Central body of a micro servo; it sets the gear centres. X from mid-length, Y from mid-width, Z from the servo's base, in mm.
- Covers meet it at Z 6.0 (27.8 × 13.4) and Z 18.7 (27.6 × 13.2). Four 1.4 screws pass at X ±12.1, Y ±4.95.
- Motor: X −6.2, front at Z 17.0, 12 across, 10 over flats, nose 4.0 × 0.7.
- Potentiometer: X 6.65, front at Z 17.0, 9.5 across, 4.2 deep; terminal block equally deep, 5.4 wide, out to X 12.1; bush 2.4 × 2.3; two clips 2 wide at Y ±3.6 grip 1.05.
- Gear pin: 1.2, X −0.1, foot at Z 17.4, 16 N sideways.
- First gear on the pin: radius 5.31, underside Z 18.3, recessed 0.3 deep and 2.8 wide.
- Second gear on the potentiometer's axis: underside Z 19.5, pushes down with 50 N.
- Board: top at Z 10.6, X 0 to 12.6, Y ±5.45, but only ±3.15 beyond X 10.3, between the screw posts.
- Three 1.1 cores leave abreast at Z 6.0, +X end.
- Damp, dusty. 200,000 a year.

The gear centres must hold in damp air, so the case is injection moulded in PBT-GF30, which takes up little water. Walls and deck are 1.0 mm.

The deck's top lies at Z 18.0, sunk 0.7 under the rim, which lets the first gear run 0.3 above it. A 2.5 mm boss rises to Z 18.55 into that gear's recess. It gives the pin 1.15 mm of press seat, where the deck alone would give 0.6.

A pad to Z 19.45 surrounds the potentiometer's bush and takes the 50 N. It is a horseshoe, open toward the pin, because the first gear comes within 1.44 mm of the bush's axis.

Narrow ribs crush on the motor's nose and flats, so it sits without play despite moulding scatter. Two slots take the clips. Lips 0.5 mm high locate the upper cover with 0.02 mm of play on each side, since it holds the other ends of the shafts. Four ledges stop the board at Z 10.6, and half of the lead's slot is cut in the lower rim.

The part in CadQuery (millimetres):

```python
"""Middle case."""

from math import cos, radians, sin, tan
import cadquery as cq

CASE_L, CASE_T, CORNER_R = 27.8, 13.4, 0.7  # at the lower seam, where the case is widest
DRAFT = 0.5
WALL = 1.0
LOWER_SEAM = 6.0
UPPER_SEAM = 18.7
SEAM_BREAK = 0.12
END_BREAK = 0.104  # along the plain end, between its corners
INSIDE_R = 0.25
END_PLAY = 0.05  # at each thrust face, so 0.15 in a stack of gears
PRESS = 0.01
LIP_PLAY = 0.02  # on each side of the lips that locate the gear cover
PLAY = 0.12  # on a diameter or width
SEAT_PLAY = 0.1
CRUSH, CRUSH_R = 0.1, 0.2  # the motor and the potentiometer's terminal block sit this tight on narrow ribs
OUTPUT_X = 6.65
GEAR_CENTRES = 6.75
MOTOR_CENTRES = 6.1
PIN_X = OUTPUT_X - GEAR_CENTRES
MOTOR_X = PIN_X - MOTOR_CENTRES
DECK_UNDER, DECK_T, DECK_RIBS = 17.0, 1.0, 6  # the ribs grip the motor's nose
DECK_TOP = DECK_UNDER + DECK_T
LIP_W, LIP_H, LIP_GAP = 0.7, 0.5, 6.4  # the gap clears the first wheel
PIN_BOSS_D, PIN_BOSS_TOP = 2.5, 18.55
THRUST_R, THRUST_ARC = 2.4, 240  # horseshoe that backs the potentiometer's bush and carries the second gear
RIB_W = 0.9
MOTOR_RIB_PITCH, MOTOR_SEAT_H, MOTOR_RIB_H = 4.4, 3.0, 7.0
PARTITION_ANGLE, PARTITION_H = 47, 5.3  # curved wall between motor and potentiometer
POT_SEAT_H, POT_SEAT_ARC, POT_POST_ARC = 2.8, 22, 14
POT_RIB_X, POT_RIB_H = 11.7, 5.0
LEDGE_XS, LEDGE_Y, LEDGE_W = (2.6, 7.8), 4.75, 1.0  # the board lies between these and the bottom cover's posts
EXIT_W, EXIT_H = 4.4, 0.85  # the lead's slot, half in each part: it pinches the insulation by 23%
SCREW_X, SCREW_Y = 12.1, 4.95
SCREW_HOLE_D = 1.6
POST_R = 1.5
SCREWS = [(i * SCREW_X, j * SCREW_Y) for i in (-1, 1) for j in (-1, 1)]
FIRST_FACE = 0.8
WHEEL_GAP = 0.4
BOSS_RECESS_DEPTH = 0.3
FIRST_Z = PIN_BOSS_TOP + END_PLAY - BOSS_RECESS_DEPTH  # underside of each wheel
SECOND_Z = FIRST_Z + FIRST_FACE + WHEEL_GAP
BORE_LEAD = 0.15
PIN_D = 1.2
PIN_Z = 17.4
MOTOR_D = 12
MOTOR_FLATS = 10
MOTOR_NOSE_D = 4.0
POT_D = 9.5
POT_BUSH_D = 2.4
POT_SHAFT_D = 1.6
CLIP_Y = 3.6
CLIP_W = 2.0
CLIP_SLOT = 1.05
POT_LEG_PITCH = 1.8
POT_BLOCK_W = 3 * POT_LEG_PITCH  # the terminal block
BOARD_Z, BOARD_T = 9.8, 0.8
SLOPE = tan(radians(DRAFT))


def level(z, x=0.0):
    return cq.Workplane("XY", origin=(x, 0, z))


def case_size(z, inset=0.0):
    """Length and thickness of the drafted case at height z."""
    less = 2 * (abs(z - LOWER_SEAM) * SLOPE + inset)
    return CASE_L - less, CASE_T - less


def rounded_rectangle(length, width, radius):
    """A face with rounded corners, centred on its bounding box."""
    face = cq.Face.makePlane(width, length)
    face = face.fillet2D(radius, face.Vertices())
    centre = face.BoundingBox().center
    return face.translate(cq.Vector(-centre.x, -centre.y, 0))


def case_plan(z):
    """The case's outline at height z."""
    length, width = case_size(z)
    plan = rounded_rectangle(length, width, CORNER_R - (CASE_T - width) / 2)
    return plan.translate(cq.Vector(0, 0, z)).outerWire()


def corner_blocks(z, reach, radius):
    """A block in each corner that reaches so far past the screw, toward the middle."""
    size = 6
    block = rounded_rectangle(size, size, radius)
    x, y = SCREW_X - reach + size / 2, SCREW_Y - reach + size / 2
    return [block.translate(cq.Vector(i * x, j * y, z)) for i in (-1, 1) for j in (-1, 1)]


def room_plan(z):
    """The room inside the walls at height z, less the four screw posts."""
    post = POST_R + (CASE_T - case_size(z)[1]) / 2
    length, width = case_size(z, WALL)
    plan = cq.Face.makePlane(width, length).cut(*corner_blocks(0, post, post)).clean()
    return plan.translate(cq.Vector(0, 0, z)).Faces()[0].outerWire()


def polar(radius, angle):
    return radius * cos(radians(angle)), radius * sin(radians(angle))


def sector(z, inner, outer, start, end, x=0.0):
    middle = (start + end) / 2
    return (
        level(z, x)
        .moveTo(*polar(inner, start))
        .threePointArc(polar(inner, middle), polar(inner, end))
        .lineTo(*polar(outer, end))
        .threePointArc(polar(outer, middle), polar(outer, start))
        .close()
    )


def grip_rib(x, side, width, rib):
    """A rib under the deck, from its points (y, depth)."""
    points = [(side * y, DECK_UNDER - depth) for y, depth in rib]
    return cq.Workplane("YZ", origin=(x, 0, 0)).polyline(points).close().extrude(width / 2, both=True)


def ribbed_seat(x, z, diameter, ribs, height):
    """A hole with play, whose narrow ribs centre the shaft and crush where they are too tight."""
    crests = (
        level(z, x)
        .polarArray((diameter - CRUSH) / 2 + CRUSH_R, 180 / ribs, 360, ribs)
        .circle(CRUSH_R)
        .extrude(height)
    )
    return level(z, x).circle((diameter + PLAY) / 2).extrude(height).cut(crests)


def lead_in(x, y, z, diameter, size, way):
    """The cone that chamfers a hole's mouth at height z; way is +1 if the mouth looks up."""
    return cq.Solid.makeCone(
        diameter / 2, diameter / 2 + size, size, cq.Vector(x, y, z - way * size), cq.Vector(0, 0, way)
    )


room_l, room_t = case_size(UPPER_SEAM, WALL + LIP_PLAY)
in_wall, in_post = CASE_T / 2 - WALL * 0.7, SCREW_Y - POST_R / 2
pin_seat, bush_seat = PIN_D - PRESS, POT_BUSH_D - PRESS

shell = cq.Solid.makeLoft([case_plan(z) for z in (LOWER_SEAM, UPPER_SEAM)], True).clean()
plain_end = (
    cq.Workplane(obj=shell)
    .intersect(level(LOWER_SEAM, -CASE_L / 2).rect(WALL, CASE_T - 2 * CORNER_R).extrude(UPPER_SEAM - LOWER_SEAM))
    .faces("<X")
    .edges("|Y")
    .chamfer(END_BREAK)
)
case = cq.Workplane(obj=shell).faces("|Z").edges().chamfer(SEAM_BREAK).union(plain_end)
room = cq.Solid.makeLoft([room_plan(z) for z in (LOWER_SEAM, DECK_UNDER)], True).clean()
case = (
    case.cut(cq.Workplane(obj=room))
    .edges(cq.selectors.BoxSelector((-CASE_L, -CASE_T, DECK_UNDER - 0.01), (CASE_L, CASE_T, DECK_UNDER + 0.01)))
    .fillet(INSIDE_R)
)

# The deck is sunk under the seam, inside a rim that bears the lips
sink = DECK_TOP - UPPER_SEAM
recess = (
    level(UPPER_SEAM)
    .rect(room_l - 2 * LIP_W, room_t - 2 * LIP_W)
    .extrude(sink)
    .union(level(UPPER_SEAM, PIN_X).rect(LIP_GAP, case_size(UPPER_SEAM, WALL)[1]).extrude(sink))
)
for block in corner_blocks(UPPER_SEAM, POST_R, POST_R):
    recess = recess.cut(cq.Workplane(obj=cq.Solid.extrudeLinear(block, cq.Vector(0, 0, sink))))
case = case.cut(recess)

# Lips that locate the gear cover, the boss of the gear pin, and the thrust pad
lips = (
    level(UPPER_SEAM)
    .pushPoints([(0, side * (room_t - LIP_W) / 2) for side in (-1, 1)])
    .rect(2 * (SCREW_X - POST_R - 0.2), LIP_W)
    .extrude(LIP_H)
    .union(
        level(UPPER_SEAM)
        .pushPoints([(side * (room_l - LIP_W) / 2, 0) for side in (-1, 1)])
        .rect(LIP_W, 2 * (SCREW_Y - POST_R - 0.2))
        .extrude(LIP_H)
    )
    .cut(level(UPPER_SEAM, PIN_X).rect(LIP_GAP, CASE_T).extrude(LIP_H))
)
case = case.union(lips).faces(">Z").edges().chamfer(0.15)
case = case.union(level(DECK_TOP, PIN_X).circle(PIN_BOSS_D / 2).extrude(PIN_BOSS_TOP - DECK_TOP))
case = case.union(
    sector(DECK_TOP, POT_SHAFT_D / 2, THRUST_R, -THRUST_ARC / 2, THRUST_ARC / 2, OUTPUT_X)
    .extrude(SECOND_Z - END_PLAY - DECK_TOP)
)

# Motor pocket: four ribs that lead the flats onto a straight seat, each with a narrow crest to crush, and a partition
for side in (-1, 1):
    for x in (MOTOR_X - MOTOR_RIB_PITCH / 2, MOTOR_X + MOTOR_RIB_PITCH / 2):
        for width, between in ((RIB_W, MOTOR_FLATS + PLAY), (1.5 * CRUSH_R, MOTOR_FLATS - CRUSH)):
            rib = [(between / 2, 0), (between / 2, MOTOR_SEAT_H), (in_wall, MOTOR_RIB_H), (in_wall, 0)]
            case = case.union(grip_rib(x, side, width, rib))
can_r = MOTOR_D / 2 + SEAT_PLAY
partition = [
    sector(
        DECK_UNDER - depth,
        can_r + depth * 2 * SLOPE,
        can_r + WALL - depth * 2 * SLOPE,
        -PARTITION_ANGLE + depth / 4,
        PARTITION_ANGLE - depth / 4,
        MOTOR_X,
    ).val()
    for depth in (0, PARTITION_H)
]
case = case.union(cq.Workplane(obj=cq.Solid.makeLoft(partition, True)))

# Potentiometer seat: four arcs of a collar, two of which run into the screw posts
seat_r = POT_D / 2 + SEAT_PLAY
for middles, arc, thickness in (((135, 225), POT_SEAT_ARC, RIB_W), ((46, 314), POT_POST_ARC, 2 * RIB_W)):
    for middle in middles:
        case = case.union(
            sector(DECK_UNDER, seat_r, seat_r + thickness, middle - arc / 2, middle + arc / 2, OUTPUT_X)
            .extrude(-POT_SEAT_H)
        )

# A rib on each screw post grips the potentiometer's terminal block, so that its track cannot rock
for side in (-1, 1):
    for width, between in ((RIB_W, POT_BLOCK_W + PLAY), (1.5 * CRUSH_R, POT_BLOCK_W - CRUSH)):
        rib = [(between / 2, 0), (between / 2, POT_SEAT_H), (in_post, POT_RIB_H), (in_post, 0)]
        case = case.union(grip_rib(POT_RIB_X, side, width, rib))

# Ledges for the board
case = case.union(
    level(DECK_UNDER)
    .pushPoints([(x, side * (LEDGE_Y + in_wall) / 2) for x in LEDGE_XS for side in (-1, 1)])
    .rect(LEDGE_W, in_wall - LEDGE_Y)
    .extrude(BOARD_Z + BOARD_T - DECK_UNDER, taper=DRAFT)
)

# Seats in the deck
case = case.cut(ribbed_seat(MOTOR_X, DECK_UNDER, MOTOR_NOSE_D, DECK_RIBS, DECK_T))
case = case.cut(lead_in(MOTOR_X, 0, DECK_UNDER, MOTOR_NOSE_D - PLAY, 0.25, -1))
case = case.cut(level(DECK_UNDER, OUTPUT_X).circle(bush_seat / 2).extrude(SECOND_Z - DECK_UNDER))
case = case.cut(lead_in(OUTPUT_X, 0, DECK_UNDER, bush_seat, BORE_LEAD, -1))
case = case.cut(
    level(DECK_UNDER, OUTPUT_X)
    .pushPoints([(0, side * (2 * CLIP_Y + CLIP_SLOT - PLAY) / 2) for side in (-1, 1)])
    .rect(CLIP_W + PLAY, CLIP_SLOT)
    .extrude(DECK_T)
)
case = case.cut(level(PIN_Z, PIN_X).circle(pin_seat / 2).extrude(PIN_BOSS_TOP - PIN_Z))
case = case.cut(lead_in(PIN_X, 0, PIN_BOSS_TOP, pin_seat, 0.1, 1))

# Screw holes and the lead's slot
case = case.cut(level(LOWER_SEAM).pushPoints(SCREWS).circle(SCREW_HOLE_D / 2).extrude(UPPER_SEAM - LOWER_SEAM))
for x, y in SCREWS:
    case = case.cut(lead_in(x, y, LOWER_SEAM, SCREW_HOLE_D, 0.15, -1))
case = case.cut(
    cq.Workplane("YZ", origin=(CASE_L / 2, 0, LOWER_SEAM)).slot2D(EXIT_W, EXIT_H).extrude(-1.5 * WALL)
)

result = case
```
